A toy robot of about 90 g runs on two small driven wheels. I need the wheel body that goes between axle and tyre, 100,000 a year.

The tyre is rubber, 18 mm outside and 3.4 mm wide. Relaxed, its bore is 14.7 mm, with a central groove 15.5 mm across and 1.1 mm wide; it should sit about 2% stretched. The steel axle is 1.5 mm, with a 1.6 mm knurl that starts level with the tyre's inner face and runs 2.85 mm outward. The bearing that carries it ends 0.7 mm inside that face, and the wheel should keep about 0.3 mm from it.

A hand can put 50 N on one wheel. The drive gives up to 11.5 mN m. The wheel is pushed on last, by hand press, from outside.

The tyre sets the rim: 15 mm across stretches its 14.7 mm bore by 2%. A central ridge, 0.4 mm high and 1 mm wide, fills the groove and keeps the tyre from walking off in turns.

Between rim and hub the wheel is cored from both sides to a 1.2 mm web. That leaves a 1 mm rim and a 4 mm hub, near enough in thickness to cool round.

The hub stands 0.4 mm out on the inner side. It thus ends 0.3 mm from the bearing, more than the axle's 0.15 mm of play inward. The bore is 1.5 mm on a 1.6 mm knurl. At full torque the knurl carries 11.5 / 0.8 = 14 N around its edge, and 50 N on the wheel presses the bore with about 12 MPa over the knurl's length.

Acetal is stiff, and slides well should the hub ever touch the bearing. The injection mould parts at the ridge, where the tyre hides the line.

The model, in FreeCAD:

```python
"""Wheel. A rim with a ridge for the tyre, a web and a hub; z = 0 is its middle."""

import FreeCAD as App
import Part
from FreeCAD import Vector

LEAD_IN = 0.3
SIDES = (1, -1)
WHEEL_W = 3.4
RIM_R = 7.5
RIDGE_H = 0.4
RIDGE_W = 1
AXLE_D = 1.5


def holes(places, d, mouth, floor, lead_in=LEAD_IN):
    """Cored holes with a lead-in at the mouth."""
    way = Vector(0, 0, 1 if floor > mouth else -1)
    tools = []
    for x, y in places:
        base = Vector(x, y, mouth)
        tools.append(Part.makeCylinder(d / 2, abs(floor - mouth), base, way))
        tools.append(Part.makeCone(d / 2 + lead_in, d / 2 - 0.1, lead_in + 0.1, base, way))
    return tools


half = WHEEL_W / 2
wheel = Part.makeCylinder(RIM_R, WHEEL_W, Vector(0, 0, -half))
wheel = wheel.fuse(Part.makeCylinder(RIM_R + RIDGE_H, RIDGE_W, Vector(0, 0, -RIDGE_W / 2)))
wheel = wheel.removeSplitter()
for s in SIDES:
    base, way = Vector(0, 0, s * half), Vector(0, 0, -s)
    pocket = Part.makeCylinder(RIM_R - 1, half - 0.6, base, way)
    pocket = pocket.cut(Part.makeCylinder(2, half - 0.6, base, way))
    wheel = wheel.cut(pocket)
wheel = wheel.fuse(Part.makeCylinder(2, 0.4, Vector(0, 0, -half - 0.4)))
for hole in holes([(0, 0)], AXLE_D, -half - 0.4, half):
    wheel = wheel.cut(hole)

result = wheel
Part.show(result)
```
